This shell closes the right leg of a two-legged rolling toy from outside, over a gear train. Datum: the floor under the hip, in the seam with the inner shell; y is to the rear, z up, and depths run outward. Sizes in mm.

- The seam outline spans y -33 to 18 at z 10 and ±16 at z 46, and ends near z 62. The shell stays within 19 of the seam.
- Hip journal: 4.8 across, 4.2 long, at (0, 45).
- Three fixed 1.5 pins end at depth 5, at (-4.3, 36), (-1, 26.5) and (-5.3, 17.5). Their gears end at the seam.
- Wheel pin, 1.5, ends at depth 8.6, at (-2, 8). Its 16 mm tyre fills depths 1.5 to 5.7 and touches the floor.
- Three 2 mm screws come from the inner shell at (-21, 8), (14.3, 8.4) and (-8, 54), and reach depth 4.6.
- A sole closes the foot at z 2.3. Two of its toes stand in this shell's front: one on the seam at y -34, 7.6 wide, 8.8 long and up to z 7.8; the other at depth 7.1 and y -28.2, 7.4 wide, 11.6 long and up to z 6.8, splayed 10 degrees outward.
- The inner shell reaches over the seam with two 0.9 ribs, at y 6.9 and 10.3, to depth 3.5 between z 32 and 50 and sloping back to the seam at z 25.4, and with a screw boss to depth 2.1, at y -28.8 to -23.6 and z 5.4 to 11.4.
- The heel must catch the toy if it rocks back.
- A child may squeeze the foot inward with 110 N.
- 100,000 a year.

Everything this shell holds runs square to the seam: a journal, four pins and three screws. It is therefore moulded in ABS with the mould opening that way, and every bore comes straight out. The wall is 1.4 mm, or 1.05 mm where the cuffs and the thigh's ring are sunk into it, with 1 degree of draft on the bosses.

The pin holes are blind and taper to 1.54 mm at the bottom. They guide a pin in during closing, hold it close at its end, and trap it without a clip. The journal runs in a 5 mm bore with 0.8 mm free beyond its end, which leaves room for a gate mark on the gear. The screw bosses have 1.7 mm pilots, 5.1 mm deep.

Beside the wheel, a relief about 0.5 mm larger in radius than the tyre is cut out of the nearest boss. The bottom is open at z 2.3 for wheel and sole.

At the heel stands half of a spur, 2.2 mm thick, whose foot is 1.8 mm above the floor and 21 to 23 mm behind the hip. A squeeze passes through the seam's edge to the inner shell.

CAD program (CadQuery, mm):

```python
"""Right outer leg."""

import math
import cadquery as cq

DRAFT, FINE = 1, 0.7  # degrees; in this shell, on bosses and screw pilots, and on the bores for pins and journal
GATE_ROOM = 0.8  # left free beyond a gate that lies in a socket
RUN = 0.2  # play of a running fit, on the diameter
PIN_SLIP = 0.04
LEAD = 0.25  # lead-in chamfers
SCREW_PILOT = 1.7
SCREW_BOSS = 4.2
SCREW_SHORT = 6
WEB = 1.4
PIN_D, PIN_BOSS = 1.5, 3.5  # gear pins
LEG = (
    (19.5, 1, -36.5, 1, 14, 0.42, 2.1, 2),
    (18.5, 10, -33, 10, 13, 0.42, 2.1, 2),
    (17, 19, -25.5, 19, 10.5, 0.45, 2.3, 2.1),
    (15.5, 28, -18.5, 28, 8.5, 0.5, 2.6, 2.4),
    (15.5, 37, -16, 37, 7.5, 0.5, 2.8, 2.8),
    (16, 46, -16, 46, 7.5, 0.5, 3, 3),
    (14.5, 55, -14.5, 55, 7.5, 0.5, 2.8, 2.8),
    (8.5, 62, -8.5, 62, 5, 0.5, 2.4, 2.4),
    (0, 62.5, 0, 62.5, 0, 0.5, 2, 2))
HIP_Z, SOLE_Z = 45, 2.3
LEG_WALL = 1.4
CUFF_Z, CUFF_RADII, ANKLE_Z, CUFF_DEEP = 51, (22, 25, 29), 18.3, 0.35  # the stepped cuffs under the thigh
HIP_RING = (13, 10.4)  # radii of the sunk ring on the outer thigh
INSTEP, INSTEP_W = ((4, 1.1), (8, 1), (13, 0.5), (17.5, -0.5)), 7.2  # the ridge that runs to the middle toe: z, how far it stands out
SPUR, SPUR_W = ((17, 14), (23, 6.8), (23, 1.8), (21, 1.8), (19.8, 2.6), (18.4, 2.6)), 4.4
TOES = (((0, -34), (3.8, 4.4, 5.4), 0), ((7.1, -28.2), (3.7, 5.8, 4.4), 10))  # place, radii, splay
LEG_SCREWS = ((-21, 8), (14.3, 8.4), (-8, 54))
WHEEL_Y = -2
WHEEL_D = 16
TYRE_X = 1.5
TYRE_W = 4.2
MODULE = 0.5
LEG_GEAR_N = 20
JOURNAL_D = 4.8
HIP_JOURNAL_L = 4.2  # the hip gear is gated on this journal's end
LEFT = (1, 0, 0)


def tan(degrees):
    return math.tan(math.radians(degrees))


def polar(radius, degrees):
    return radius * math.cos(math.radians(degrees)), radius * math.sin(math.radians(degrees))


def blend(ribs, u):
    """The rib at u, on a cubic B-spline that the given ribs steer. A rib without width closes that end round."""
    def beyond(end, inner):
        if end[4] == 0:
            return (*inner[2:4], *inner[:2], -inner[4], 1 - inner[5], inner[7], inner[6])
        return [2 * a - b for a, b in zip(end, inner)]
    row = [beyond(ribs[0], ribs[1]), *ribs, beyond(ribs[-1], ribs[-2])]
    k = min(max(math.floor(u), 0), len(ribs) - 2)
    t = u - k
    weights = ((1 - t) ** 3, 3 * t ** 3 - 6 * t * t + 4, -3 * t ** 3 + 3 * t * t + 3 * t + 1, t ** 3)
    return [sum(w * v for w, v in zip(weights, column)) / 6 for column in zip(*row[k:k + 4])]


def skin_point(ribs, u, turn, inset=0.0):
    """A point of the skin at rib u, turn radians round from the back, moved inward by inset."""
    back_y, back_z, front_y, front_z, half, widest, back_n, front_n = blend(ribs, u)
    c, s = math.cos(turn), math.sin(turn)
    n = back_n if c > 0 else front_n
    full = (abs(c) ** n + abs(s) ** n) ** (-1 / n)
    share = widest - c * full / 2 + (0.5 - widest) * (c * full) ** 2
    point = cq.Vector(half * s * full, back_y + (front_y - back_y) * share, back_z + (front_z - back_z) * share)
    if inset:
        along = skin_point(ribs, u + 0.01, turn) - skin_point(ribs, u - 0.01, turn)
        normal = along.cross(skin_point(ribs, u, turn + 0.01) - skin_point(ribs, u, turn - 0.01)).normalized()
        point += normal * math.copysign(inset, normal.dot(skin_point(ribs, u, turn + math.pi) - point))
    return point


def skin(ribs, inset=0.0):
    """The solid inside a skin, or inside a surface that lies inset below it, lofted through sections that follow the ribs."""
    last = len(ribs) - 1.1
    count, around, front, sections = 3 * len(ribs), 24, 5, []
    for i in range(count):
        u = last * i / (count - 1)
        points = [skin_point(ribs, u, math.pi * (1 + (2 * k - front) / around), inset) for k in range(around)]
        if inset and i in (0, count - 1):  # the ends are flat
            middle = sum(points, cq.Vector()) / around
            normal = (points[0] - points[around // 2 + front]).cross(cq.Vector(LEFT)).normalized()
            points = [p - normal * (p - middle).dot(normal) for p in points]
        ways = [(points[k + 1] - points[k - 1]) * 2 / 3 - (points[k + 2] - points[k - 2]) / 12 for k in (0, front)]
        arcs = ((points[:front + 1], ways, 1), (points[front:] + points[:1], ways[::-1], 2))  # the front of the section, and the rest
        sections.append(cq.Wire.assembleEdges([
            cq.Edge.makeSpline(run, tangents=[w / pace for w in ends], parameters=[pace * k for k in range(len(run))], scale=False)
            for run, ends, pace in arcs]))
    return cq.Workplane(obj=cq.Solid.makeLoft(sections))


def post(at, d, length, draft):
    """A round post or hole that starts at at with diameter d and widens outward by draft."""
    return cq.Solid.makeCone(d / 2, d / 2 + length * tan(draft), length, cq.Vector(at), cq.Vector(LEFT))


def socket(body, at, d, length, draft=DRAFT):
    """Cuts a hole with a lead-in, which starts at at with diameter d and narrows outward by draft."""
    return body.cut(post(at, d, length, -draft)).cut(post(at, d + 2 * LEAD, 1.5 * LEAD, -45))


def slab(low, high):
    return cq.Solid.makeBox(*(b - a for a, b in zip(low, high)), cq.Vector(low))


def centres(a, b):
    return MODULE * (a + b) / 2


def apex(a, b, from_a, from_b):
    """The point at those distances from a and b, to the left of the way from a to b."""
    span = math.dist(a, b)
    angle = bearing(a, b) + math.degrees(math.acos((from_a ** 2 + span ** 2 - from_b ** 2) / (2 * from_a * span)))
    return tuple(p + q for p, q in zip(a, polar(from_a, angle)))


def bearing(a, b):
    return math.degrees(math.atan2(b[1] - a[1], b[0] - a[0]))


HIP = (0, HIP_Z)
WHEEL_AXLE = (WHEEL_Y, WHEEL_D / 2)
KNEE, LEG_PITCH = tuple((a + b) / 2 for a, b in zip(HIP, WHEEL_AXLE)), centres(LEG_GEAR_N, LEG_GEAR_N)
LEG_AXLES = (HIP, apex(KNEE, HIP, LEG_PITCH, LEG_PITCH), KNEE, apex(WHEEL_AXLE, KNEE, LEG_PITCH, LEG_PITCH), WHEEL_AXLE)
LEG_PINS = (*((axle, -5, 10, 0) for axle in LEG_AXLES[1:4]), (WHEEL_AXLE, -11.4, 20, TYRE_X + TYRE_W))  # axle, start, length, room for what runs on it


def toes(grow=0.0):
    domes = []
    for (x, y), radii, splay in TOES:
        plane = cq.Plane(origin=(0, 0, 0), xDir=(0, *polar(1, -40)), normal=(0, *polar(1, 50)))
        ball = cq.Workplane(plane).sphere(1, combine=False).val()
        stretch = cq.Matrix([[radii[0] + grow, 0, 0, 0], [0, radii[1] + grow, 0, 0], [0, 0, radii[2] + grow, 0], [0, 0, 0, 1]])
        domes.append(ball.transformGeometry(stretch).moved(cq.Location((x, y, SOLE_Z + 0.1), (0, 0, splay))))
    return domes


def leg_hide():
    cuff_plane = cq.Workplane("YZ", origin=(0, 0, CUFF_Z))
    ring = cq.Workplane("YZ", origin=(2, *HIP)).circle(HIP_RING[0]).circle(HIP_RING[1]).extrude(10)
    cuffs = (
        cq.Workplane(obj=slab((-20, -40, ANKLE_Z), (20, 30, HIP_Z)))
        .cut(cuff_plane.circle(CUFF_RADII[2]).circle(CUFF_RADII[1]).extrude(25, both=True))
        .cut(cuff_plane.circle(CUFF_RADII[0]).extrude(25, both=True))
        .union(ring)
        .cut(skin(LEG, CUFF_DEEP))
    )
    ridge = []
    for z, proud in INSTEP:
        front = blend(LEG, (z - LEG[0][1]) / (LEG[1][1] - LEG[0][1]))[2]
        ridge.append(cq.Wire.makeEllipse(
            INSTEP_W / 2, 2 + proud, cq.Vector(0, front + 2, z), cq.Vector(0, 0, 1), cq.Vector(LEFT)))
    instep = cq.Solid.makeLoft(ridge)
    return skin(LEG).union(cq.Workplane(obj=instep)).cut(cuffs)


def make_left_outer_leg():
    """The outer half of the left leg."""
    room = skin(LEG, LEG_WALL).cut(post((0.2, *HIP), JOURNAL_D + 2.6, 9, DRAFT))
    for axle, _, _, outer in LEG_PINS:
        room = room.cut(post((outer + 0.2, *axle), PIN_BOSS, 16, DRAFT))
    for y, z in LEG_SCREWS:
        room = room.cut(post((0, y, z), SCREW_BOSS, 16, DRAFT))

    spur = cq.Workplane("YZ").polyline(SPUR).close().extrude(SPUR_W / 2)
    half = (
        leg_hide()
        .intersect(cq.Workplane(obj=slab((0, -60, SOLE_Z), (30, 50, 80))))
        .union(spur)
        .cut(room)
    )
    for toe in toes(0.12):
        half = half.cut(cq.Workplane(obj=toe))
    for axle, start, length, outer in LEG_PINS:  # each pin is trapped between two blind holes
        deep = start + length + 0.1 - outer
        half = socket(half, (outer + 0.2, *axle), PIN_D + PIN_SLIP + 2 * deep * tan(FINE), deep, FINE)

    x, y, z = TYRE_X + TYRE_W + 0.5, *WHEEL_AXLE  # room for the stretched tyre beside the last idler's boss
    tyre = cq.Solid.makeCone(WHEEL_D / 2 + 0.55, WHEEL_D / 2 + 0.45, x, cq.Vector(0, y, z), cq.Vector(LEFT))
    half = half.cut(cq.Workplane(obj=tyre).intersect(cq.Workplane(obj=slab((0, y - 8, z + 5), (x, y + 8, z + 10)))))
    half = socket(half, (0.2, *HIP), JOURNAL_D + RUN, HIP_JOURNAL_L + GATE_ROOM - 0.2, FINE)
    for y, z in LEG_SCREWS:
        half = socket(half, (0, y, z), SCREW_PILOT, SCREW_SHORT - WEB + 0.5)
    return half


result = make_left_outer_leg().mirror("YZ")
```
